- Passes the force of a clutch spring from a friction washer to a ball bearing's inner ring, on a robot joint's motor shaft.
- Datum: the bearing's outer face.
- Bearing: inner ring 17 mm bore with a 0.3 mm chamfer, 19.9 mm outside. Just beyond it lies a shield that stands still.
- Shaft: 17 mm, with a fine thread of 16.96 mm that the spacer must slide over.
- Friction washer: 27 mm outside. Its face must lie 2.0 mm above the datum, and it rubs on its other side out to about radius 11 mm.
- The housing's hole round the spacer is 23.4 mm; its edge ends 1.5 mm above the datum.
- Force up to 280 N; speed up to 6,060 rpm, without rubbing on either neighbour.
- 15,000 a year.

The spacer has two jobs that want different diameters. It may touch only the bearing's inner ring, yet should back the friction washer out to radius 11 mm. So it is stepped: a foot of 19.6 mm and 0.5 mm high stands on the inner ring, and a disc of 22 mm above it carries the washer. A plain 22 mm ring would rub on the shield.

The disc leaves 0.7 mm to the housing's hole. The height of 2 mm lifts the washer 0.5 mm above the hole's edge.

Pressure on the foot is low: 280 N on π/4 × (19.6² - 17.6²) = 58 mm², outside the chamfer of the bearing's bore, is about 4.8 MPa. Free-cutting steel is strong enough and turns quickly. Both faces are turned, as their flatness decides how evenly the clutch grips. The 17.04 mm bore passes the thread. A black finish protects it from rust only with a film of oil; the spacer is wiped nearly dry before it is fitted, as oil that creeps into the clutch would change its grip.

CAD program (CadQuery, mm):

```python
"""Brake spacer."""

import cadquery as cq

LEAD_IN = 0.3
BEARING_WIDTH = 5
ARM_BEARING = (6803, 17, 26, BEARING_WIDTH)
REAR_JOURNAL = ARM_BEARING[1] / 2
BRAKE_SEAT = 2
SPACER_D = 22


def brake_spacer_profile():
    bore, foot = REAR_JOURNAL + 0.02, REAR_JOURNAL + 1.3
    return [
        (bore, 0.2),
        (bore + 0.2, 0),
        (foot, 0),
        (foot, 0.5),
        (SPACER_D / 2 - LEAD_IN, 0.5),
        (SPACER_D / 2, 0.5 + LEAD_IN),
        (SPACER_D / 2, BRAKE_SEAT),
        (bore, BRAKE_SEAT),
    ]


def make_brake_spacer():
    """Stands on the rear bearing's inner ring, and backs the lower friction washer."""
    return (
        cq.Workplane("XZ")
        .polyline(brake_spacer_profile())
        .close()
        .revolve(360, (0, 0, 0), (0, 1, 0))
    )


result = make_brake_spacer()
```
